Each of a spray drone's eight arms is held in the hub by this part; 960 a year are needed. Datum: hub centre, x along the arm, z = 0 midway between the hub's plates, mm.

- Plates bear at z = ±26. M5 screws from above at x = 243, 265, 287 with y = −22, 0, 22, and at (309, 0); from below at the same x with y = ±22.
- 6 mm dowels in both plates at (254, 22) and (276, −22).
- It enters from outside through a window 62.6 wide and 52.4 high at x = 322 to 324.
- A sleeve of 50.3 bore is bonded over it from x = 535 to 604, with 4 mm cross pins at x = 562.
- Leads and an 8 mm hose run inside; the hose enters from below at x = 278 through a 14 mm hole. A foam bung seals the inner end.
- Rotor lift at x = 1,512: 244 N hovering, 579 N at most.
- Rain and farm chemicals.

The section has to change from a flat-sided block between plates to a round spigot, and stay hollow. The hollow is wider in the middle than at either end, so a cutter can't reach it. At 960 a year I cast it in a permanent die with a sand core, in A356 treated to T6.

Beyond the ribbed mouth the walls are 3.5 mm. The block is 62 x 50 mm with 2.8° of draft; it blends into a 49.7 mm round between x = 335 and 435. Bending is worst where the round begins: 579 N x 1.077 m on 5,485 mm³ gives 114 MPa at full lift, 48 MPa in hover.

Ribs inside the mouth give each M5 screw 11 mm of metal. Pads stand 1 mm proud above and below, so only they are milled to the 52 mm between the plates. Dowel holes are reamed together with the plates. Paint covers the rest, except the spigot from x = 535 to its end: that is masked, and roughened before bonding, because the sleeve's glue would hold no better than the paint under it.

CAD program (FreeCAD, mm):

```python
"""Arm root."""

import math
import FreeCAD as App
import Part
from FreeCAD import Vector

HINGE_R = 612  # where the two sleeves of an arm meet
BAY = 26  # half the height between the plates
PLATE_T = 3
DECK = BAY + PLATE_T
ROOT_START, ROOT_FLARE, ROOT_ROUND = 230, 335, 435  # radii along the arm
ROOT_W, ROOT_H, ROOT_D, ROOT_WALL = 62, 50, 49.7, 3.5
ROOT_PAD_END, ROOT_RIB_END, ROOT_RIB_Z = 320, 317, 15
ROOT_ROWS, ROOT_SCREW_Y, ROOT_TIP_SCREW = (243, 265, 287), 22, (309, 0)
ROOT_TOP_SCREWS = [(x, y) for x in ROOT_ROWS for y in (-ROOT_SCREW_Y, 0, ROOT_SCREW_Y)] + [ROOT_TIP_SCREW]
ROOT_LOW_SCREWS = [(x, y) for x in ROOT_ROWS for y in (-ROOT_SCREW_Y, ROOT_SCREW_Y)]
ROOT_PINS, ROOT_PIN = [(254, ROOT_SCREW_Y), (276, -ROOT_SCREW_Y)], (6, 12)  # two dowels in each plate take the arm's moment as shear
ROOT_PORT_X, ROOT_PORT_D = 278, 14  # hose or drain through the underside, behind the bung that shuts the bay
SLEEVE_D = 55
FIXED_SEAT = 8
KEY_HOLE = 4.1
KEY_X = 50


def polar(r, angle):
    return r * math.cos(math.radians(angle)), r * math.sin(math.radians(angle))


def posts(d, places, z0, z1):
    return [Part.makeCylinder(d / 2, z1 - z0, Vector(x, y, z0)) for x, y in places]


def slab(length, width, radius, z0, z1, at=(0, 0)):
    """An upright prism with rounded corners."""
    box = Part.makeBox(length, width, z1 - z0, Vector(at[0] - length / 2, at[1] - width / 2, z0))
    return box.makeFillet(radius, [e for e in box.Edges if e.BoundBox.ZLength > 1])


def root_section(x, blend, wall=0.0):
    """Across the root at x: a drafted rectangle at blend 0, a circle at 1."""
    w, h, r, corner = ROOT_W / 2 - wall, ROOT_H / 2 - wall, ROOT_D / 2 - wall, 7 - wall
    top = w - h * math.tan(math.radians(2))
    square = [(w, 0), ((w + top) / 2, (h - corner) / 2), (top, h - corner), (top - 0.3 * corner, h - 0.3 * corner), (top - corner, h)]
    quarter = [tuple(s + blend * (c - s) for s, c in zip(point, polar(r, angle))) for point, angle in zip(square, (0, 16, 32, 45, 58))]
    upper = quarter + [(0, h + blend * (r - h))] + [(-y, z) for y, z in quarter[::-1]]
    points = [Vector(x, y, z) for y, z in upper + [(y, -z) for y, z in upper[-2::-1]]]
    spans = [points[k:k + 3] for k in range(0, len(points) - 1, 2)]
    return Part.Wire([Part.makeLine(a, c) if (b - a).cross(c - a).Length < 1e-6 else Part.Arc(a, b, c).toShape() for a, b, c in spans])


def root_body(wall=0.0, past=0.0):
    steps = [(0, 0), (0.25, 0.16), (0.5, 0.5), (0.75, 0.84), (1, 1)]  # share of the flare's length, and of the change of section
    sections = [root_section(ROOT_FLARE + s * (ROOT_ROUND - ROOT_FLARE), blend, wall) for s, blend in steps]
    flare = Part.makeLoft(sections, True, False, False, 8)
    inner = Part.Face(sections[0]).extrude(Vector(-(ROOT_FLARE - ROOT_START + past), 0, 0))
    outer = Part.Face(sections[-1]).extrude(Vector(HINGE_R - FIXED_SEAT - ROOT_ROUND + past, 0, 0))
    return flare.fuse(inner).fuse(outer).removeSplitter()


def root_outside():
    """With the pads that the plates bear on."""
    body = root_body()
    for z0, z1 in ((-BAY, 4 - BAY), (BAY - 4, BAY)):
        body = body.fuse(slab(ROOT_PAD_END - ROOT_START - 2, 2 * ROOT_SCREW_Y + 9, 3, z0, z1, at=((ROOT_START + ROOT_PAD_END) / 2, 0)))
    body = body.removeSplitter()
    side = [(ROOT_START + 0.6, DECK), (HINGE_R, DECK), (HINGE_R, -DECK), (ROOT_START + 0.6, -DECK), (ROOT_START, 0)]
    profile = Part.makePolygon([Vector(x, -ROOT_W, z) for x, z in side + side[:1]])
    return body.common(Part.Face(profile).extrude(Vector(0, 2 * ROOT_W, 0)))  # draft on the inner end


def root_mouth(past):
    """The root's inner end, with ribs for the screws' threads."""
    rib, roof, side, edge = ROOT_RIB_Z, ROOT_H / 2 - ROOT_WALL, ROOT_SCREW_Y + 3, ROOT_SCREW_Y - 5
    ribbed = [(5, rib), (5, roof), (edge, roof), (edge, rib), (side, rib), (side, -rib), (edge, -rib), (edge, -roof)]
    ribbed += [(-y, z) for y, z in ribbed[::-1]]
    profile = Part.makePolygon([Vector(ROOT_START - past, y, z) for y, z in ribbed + ribbed[:1]])
    mouth = Part.Face(profile).extrude(Vector(ROOT_RIB_END - ROOT_START + past, 0, 0))
    return mouth.makeFillet(2, [e for e in mouth.Edges if e.BoundBox.XLength > 1])


def root_core(past=1.0):
    core = root_body(ROOT_WALL, past)
    core = core.cut(Part.makeBox(ROOT_RIB_END - ROOT_START + past, ROOT_W, ROOT_H, Vector(ROOT_START - past, -ROOT_W / 2, -ROOT_H / 2)))
    return core.fuse(root_mouth(past)).removeSplitter()


ROOT_KEY_X = HINGE_R - KEY_X

root = root_outside().cut(root_core())
holes = posts(5, ROOT_TOP_SCREWS, 0, BAY)
holes += posts(5, ROOT_LOW_SCREWS, -BAY, 0)
holes += posts(ROOT_PIN[0], ROOT_PINS, -BAY, BAY)
holes += posts(ROOT_PORT_D, [(ROOT_PORT_X, 0)], -BAY, 0)
holes.append(Part.makeCylinder(KEY_HOLE / 2, 2 * SLEEVE_D, Vector(ROOT_KEY_X, -SLEEVE_D, 0), Vector(0, 1, 0)))
for hole in holes:
    root = root.cut(hole)

result = root.removeSplitter()
Part.show(result)
```
